- Pump barrel of a 10 mL motor burette. The user looks through it for bubbles.
- Lower seat, with its flat floor as datum z = 0: a socket 25.2 mm across and 9 mm deep. A groove in the floor, from 21.2 to 25.2 mm diameter and 1.2 mm deep, holds a 22 × 1.5 mm O-ring.
- Upper seat: a flat ledge at z = 47.2 mm. A second such O-ring lies under it and is to be squeezed to 1.2 mm. The sleeve between the seats is at least 25.3 mm wide.
- A PTFE piston enters from above. Its lip is 20.54 mm across, needs 0.04 mm of interference, and sweeps z = 3 to 36.5 mm.
- Each set stores one volume correction, so the bore must be even along the stroke.
- Pressure: an estimated 4.2 bar when the motor stalls.
- Acids and alkalis to 1 mol/L, ethanol, 10 to 30 °C; taken out and wiped by hand.
- 2,000 a year.

The dose is bore area times travel. A change of 0.01 mm in a 20.5 mm bore alters it by 2 × 0.01 / 20.5 = 0.1%, and one stored correction cannot remove a taper. The bore is therefore honed and polished, which also spares the piston's lip.

Borosilicate glass is clear, bears the liquids and can be wiped without scratching easily. Drawn tube is annealed, ground to length and to 25 mm outside, then polished clear on the outside too, as a ground surface is matt and would hide bubbles. This leaves 0.1 mm of room all round in the socket.

The wall is 2.25 mm. At 4.2 bar the hoop stress at the bore is 0.42 × (12.5² + 10.25²) / (12.5² − 10.25²) = 2.1 MPa, against about 7 MPa usually allowed for this glass.

At 46 mm long, the tube stands on the lower floor and leaves 1.2 mm under the ledge for the squeezed ring, so the clamp never presses glass against a hard ledge.

The top 1.2 mm of the bore opens to 21.1 mm, wider than the lip, then by the edge's bevel to 21.5 mm, and leads the piston in.

Left sharp, the inner and outer edges at both ends could cut the hand that wipes the tube, and they would chip. All four are therefore bevelled: 0.1 mm at the lower inner edge and 0.2 mm at the others. Inside the groove the glass would stand, unbevelled, on only (21.2 − 20.5) / 2 = 0.35 mm of floor, and the room in the socket lets it sit 0.1 mm off centre, so a 0.2 mm bevel there could leave just 0.05 mm on one side; 0.1 mm leaves 0.15 mm. The O-rings press at about 23.5 mm across, on the flat glass between the bevels.

CAD program (build123d, mm):

```python
"""Cylinder."""

from build123d import *

BORE = 20.5
CYLINDER_D = 25
CYLINDER_L = 46
BEVEL, FOOT_BEVEL = 0.2, 0.1  # on the glass's edges; less at the lower inner one, which stands on a narrow floor
CYLINDER_BORE = [(BORE / 2 + FOOT_BEVEL, 0), (BORE / 2, FOOT_BEVEL), (BORE / 2, CYLINDER_L - 1.2), (BORE / 2 + 0.3, CYLINDER_L - BEVEL),
                 (BORE / 2 + 0.3 + BEVEL, CYLINDER_L)]  # with a lead-in for the piston


def revolved(*points):
    """The solid that an outline of (r, z) sweeps about z."""
    with BuildPart() as solid:
        with BuildSketch(Plane.XZ):
            Polygon(*points, align=None)
        revolve(axis=Axis.Z)
    return solid.part


result = revolved(*CYLINDER_BORE, (CYLINDER_D / 2 - BEVEL, CYLINDER_L), (CYLINDER_D / 2, CYLINDER_L - BEVEL),
                  (CYLINDER_D / 2, BEVEL), (CYLINDER_D / 2 - BEVEL, 0))
```
